The platform that carries the wafer cassette is levelled at four points. At each one a stud hangs from the platform and passes through the lift table below, where a locking nut draws it down against a spring. Please design the stud.

Heights are from the platform's upper face, downward:

- Platform: aluminium, 5 mm thick, with a 6 mm hole and a recess 8.4 mm wide and 1.5 mm deep at the top. Cassette runners may stand right over it, and must touch only the platform.
- Table: from 13 to 19 mm, with a 5.2 mm hole.
- Nut: M5 with a locking ring, 6.2 mm high, turned from below with a spanner. Nobody can hold the stud from above once a cassette is in place.
- Spring: pushes platform and table apart with 35 N.

Surfaces are wiped with isopropanol. With four to a machine, we need 800 a year.

The spring's pull and the locking nut's drag need separate answers. A head 8 mm wide sits on the floor of the recess and takes the pull. The shank below it is 6.035 mm in a 6 mm hole, and this press fit keeps the stud from turning with the nut.

The head is 1.4 mm thick in a recess of 1.5 mm. It therefore ends 0.1 mm under the platform's face, and a runner above it still stands on the platform.

Below the platform 22 mm of M5 remain, including a relief 3.8 mm in diameter. Gap, table and nut use 8 + 6 + 6.2 = 20.2 mm, so 1.8 mm stands out for levelling. At the relief the pull gives only 35/11.3 = 3 MPa. The nut's drag weighs far more: a new M5 locking nut may take up to 1.6 N m to turn, and this twists the relief with 16 × 1600/(π × 3.8³) = 149 MPa. Soft 303 yields in shear at about 140 MPa, cold-drawn bar with a yield of 400 MPa at about 230 MPa. The size therefore holds, but only in cold-drawn bar.

I turn it from cold-drawn 303 stainless with a yield of at least 400 MPa, which cuts freely and stands the isopropanol. Shank and thread are made on the bar, and the head is faced afterwards.

The part in build123d (millimetres):

```python
"""Rest stud. Pressed into the platform, whose face is z = 0; a nut under the table draws it down against a spring."""

from build123d import *

UP = (0, 0, 1)
CUT = Mode.SUBTRACT
LOW = (Align.CENTER, Align.CENTER, Align.MIN)
M5 = 5
RELIEF = {3: (2.3, 1.2), 5: (3.8, 1.6), 10: (8.5, 2), 25: (22.8, 3)}  # neck and width of a thread relief
TURNED_PRESS = 0.035
PLATFORM_T = 5
STUD_D, STUD_EDGE = 8, 0.2
STUD_H = 1.4
STUD_SEAT = 1.5
STUD_SHANK = 6
STUD_THREAD = 22


def facing(points, way=UP):
    return [Plane(p, z_dir=way).location for p in points]


def pins(points, way, d, length, mode=Mode.ADD):
    with Locations(*facing(points, way)):
        Cylinder(d / 2, length, align=LOW, mode=mode)


def disc(d, z0, z1, mode=Mode.ADD):
    pins([(0, 0, z0)], UP, d, z1 - z0, mode)


def threaded_foot(d, length, shoulder=0):
    """A thread below the shoulder, with its relief and lead-in."""
    (neck, relief), tip = RELIEF[d], shoulder - length
    disc(neck, shoulder - relief, shoulder)
    disc(d, tip, shoulder - relief)
    with BuildSketch(Plane.XZ) as lead_in:
        Polygon((neck / 2, tip), (d / 2, tip), (d / 2, tip + (d - neck) / 2), align=None)
    revolve(lead_in.sketch, mode=CUT)


with BuildPart() as stud:
    disc(STUD_D, -STUD_SEAT, STUD_H - STUD_SEAT)
    disc(STUD_SHANK + TURNED_PRESS, -PLATFORM_T, -STUD_SEAT)
    ends = stud.edges().filter_by(GeomType.CIRCLE).sort_by(Axis.Z)
    chamfer([ends[0], ends[-1]], STUD_EDGE)
    threaded_foot(M5, STUD_THREAD, -PLATFORM_T)

result = stud.part
```
